Spatter and knocks must be kept off a robot base's tower and harness by a shell in two halves, of which this is the right one; heights are from the sole, and 400 are needed a year. The foot's round rim, 319 mm across, is 22 mm high and has M6 threads at height 11 on its right and at its front, in flats 157.25 mm from the axis; the front screw holds both halves. The turning column's underside comes down to height 221 above the shell, a junction-box neck 101 mm wide leaves at the rear between heights 82 and 152 with a 58 mm wide stop above it up to 198, and the half must come off sideways with the robot standing, over bolt heads that reach height 25 outside it. A buffer block hangs from the column down to height 168 and turns with it, 6 mm outside the shell.

The shell carries no load, so 1.5 mm mild steel is enough, laser cut flat and rolled to 318 mm outside.

Removal sets the height. The lower edge rests on the foot at 22 and the top ends at 216, 5 mm under the column. Lifted 4 mm, the shell clears both the bolt heads and the column by 1 mm, and can be drawn off, but only with the buffer block out of its way: the column is first turned until the block stands on the robot's left.

A 16 mm tab at the side takes one screw. In front there is only half a tab with half a hole, so that one screw clamps both halves. The halves stop 0.5 mm short of the middle plane.

At the rear the sheet is cut away over 20° from height 74 upward. That leaves 8 mm under the neck and about 3.5 mm beside it, and lets the stop through.

The part in CadQuery (millimetres):

```python
"""Drum cover. The right half, with a tab at its side and half a tab in front."""

import math
import cadquery as cq

CLEAR = {3: 3.4, 4: 4.5, 5: 5.5, 6: 6.6, 8: 9, 10: 11, 12: 13.5, 16: 18}


def polar(r, angle):
    return r * math.cos(math.radians(angle)), r * math.sin(math.radians(angle))


FOOT_T = 22
DRUM_D, DRUM_T, DRUM_TOP = 318, 1.5, 216
TAB_Z = 11
TAB_W, TAB_END = 16, 3
DRUM_SEAM = 0.5
DRUM_GAP, GAP_Z = 20, 74  # its opening for the junction box's neck and the A1 stop: degrees to each side, and the lower edge

drum = (
    cq.Workplane("XY", origin=(0, 0, TAB_END))
    .circle(DRUM_D / 2)
    .circle(DRUM_D / 2 - DRUM_T)
    .extrude(DRUM_TOP - TAB_END)
)

other_half = (
    cq.Workplane("XY")
    .box(2 * DRUM_D, DRUM_D, DRUM_TOP, centered=(True, False, False))
    .translate((0, -DRUM_SEAM, 0))
)
beside_tab = cq.Workplane("XY").box(DRUM_D, DRUM_D, FOOT_T, centered=False)
drum = (
    drum.cut(other_half)
    .cut(beside_tab.translate((-DRUM_D - TAB_W / 2, -DRUM_D, 0)))
    .cut(beside_tab.translate((TAB_W / 2, -DRUM_D - TAB_W / 2, 0)))
)

gap = (
    cq.Workplane("XY", origin=(0, 0, GAP_Z))
    .polyline([(0, 0), polar(DRUM_D, 180 - DRUM_GAP), polar(DRUM_D, 180 + DRUM_GAP)])
    .close()
    .extrude(DRUM_TOP)
)
drum = drum.cut(gap)

for plane in ("XZ", "YZ"):
    drum = drum.cut(cq.Workplane(plane, origin=(0, 0, TAB_Z)).circle(CLEAR[6] / 2).extrude(DRUM_D))

result = drum
```
